Please design the cover over a motor controller on the side of a drone's rotor pod. It keeps off knocks and direct rain, lets rotor wash cool the controller, and holds a position lamp.

Datum: rotor axis and the arm's mid-plane; x along the arm, z up. The pod's flat side is 36 mm from the axis, with M4 threads at (42, 39.5) and (-42, -39.5). The controller on it is 94 long and 60 high; its fins stand 16 off the face. Its motor plug, 30 wide and 16 high around x = 0, z = -20, stands 17.5 off the face. Three 5 mm leads leave it at x = -8 to 8 and run to the motor, whose foot they enter from below, 42 from the axis. Motors sit above and below: their 92 mm round feet start at z = ±44, their 118 mm bells at ±61. The lamp is glued inside; its body is 3 thick, with a bar 16 high between the lenses, and two lenses, 36 high and 18 wide, show at x = ±35, z = 0.

Sun, soot and spray. Eight per aircraft, 1,600 a year.

At 1,600 a year a simple two-plate mould pays, and ASA keeps its strength in sunlight. The cover is an open box, 114 × 94 mm at the pod, with 2.2 mm walls and 1.5° of draft so that it leaves the mould straight.

It stands 22.5 mm off the pod. Inside, 20.3 mm remain, which leaves 1.3 mm between the fins and the lamp's body. The plug stands 0.2 mm too high to go under that body, but it lies 4 mm below the bar and clears the outer wall by 2.8 mm. Both the upper and the lower wall have a mouth 62 mm wide and 11.5 mm deep. It passes air, and it clears the motors' feet, which reach 10 mm past the pod's side; the leads go up into the foot from inside the cover. Ten slots in the outer face let the air out.

The two screws sit in recesses on 3 mm floors, so short screws do and a driver reaches them from outside. The lens openings are 0.6 mm larger than the lenses, and the lamp's body closes them from behind.

CAD program (build123d, mm):

```python
"""Pod cover."""

import math
from build123d import *

CLEAR = {3: 3.4, 4: 4.5, 5: 5.5, 6: 6.6, 8: 9}  # ISO 273 clearance holes
POD_Y = 36
SIDE_SCREW_X = 42
SIDE_SCREW_Z = 39.5
COVER_X, COVER_Y, COVER_Z, COVER_WALL, COVER_ROUND, COVER_FOOT, COVER_DRAFT = 57, 58.5, 47, 2.2, 10, 3, 1.5
LENS_X = 35
LENS_W = 18
LENS_H = 36
ESC_T = 11
LOW = (Align.CENTER, Align.CENTER, Align.MIN)
SIDES = (1, -1)


def toward(at, way):
    """A place whose z axis points along way."""
    return Location(Plane(origin=at, z_dir=way))


def bore(at, way, d, depth, lead_in=0):
    """In the open part: a hole from the face at that point, along way."""
    with Locations(toward(at, way)):
        Cylinder(d / 2, depth, align=LOW, mode=Mode.SUBTRACT)
        if lead_in:
            Cone(d / 2 + lead_in, d / 2, lead_in, align=LOW, mode=Mode.SUBTRACT)


COVER_SCREWS = [(s * SIDE_SCREW_X, s * SIDE_SCREW_Z) for s in SIDES]


def cover_body(inset):
    """The cover as a solid, inset from its outer face; it has a recess for each screw."""
    with BuildPart() as body:
        with BuildSketch(Plane.XZ.offset(-POD_Y)):
            RectangleRounded(2 * (COVER_X - inset), 2 * (COVER_Z - inset), COVER_ROUND - inset)
        extrude(amount=POD_Y + inset - COVER_Y, taper=COVER_DRAFT)
        fillet(body.edges().group_by(Axis.Y)[-1], COVER_ROUND - 2 - inset)
        with BuildSketch(Plane.XZ.offset(-COVER_Y)):
            with Locations(*[(x, z + math.copysign(10, z)) for x, z in COVER_SCREWS]):
                SlotCenterToCenter(20, 10.5 + 2 * inset, rotation=90)
        extrude(amount=COVER_Y - POD_Y - (0 if inset else COVER_FOOT), taper=COVER_DRAFT, mode=Mode.SUBTRACT)
        if inset:  # where the recesses meet the wall, and their floors
            fillet([e for e in body.edges(Select.NEW) if e.center().Y > POD_Y + 1], 0.8)
        else:
            fillet([e for e in body.edges().group_by(Axis.Y)[1] if abs(e.center().Z) < COVER_Z - 1], 0.8)
    return body.part


outside, inside = cover_body(0), cover_body(COVER_WALL)
with BuildPart() as cover:
    add(outside)
    add(inside, mode=Mode.SUBTRACT)
    for x, z in COVER_SCREWS:
        bore((x, POD_Y, z), (0, 1, 0), CLEAR[4], COVER_FOOT)
    with BuildSketch() as mouth:  # air and the phase leads pass under the motors
        with Locations((0, POD_Y)):
            Trapezoid(62, ESC_T + 0.5, 85, align=(Align.CENTER, Align.MIN))
        fillet(mouth.vertices().group_by(Axis.Y)[-1], 2)
    extrude(amount=COVER_Z, both=True, mode=Mode.SUBTRACT)
    with BuildSketch(Plane.XZ.offset(-COVER_Y)):
        with GridLocations(2 * LENS_X, 0, 2, 1):
            SlotOverall(LENS_H + 0.6, LENS_W + 0.6, rotation=90)
        with GridLocations(8, 50, 5, 2):
            SlotOverall(22, 3.5, rotation=90)  # vents
    extrude(amount=COVER_WALL, mode=Mode.SUBTRACT)

result = cover.part
```
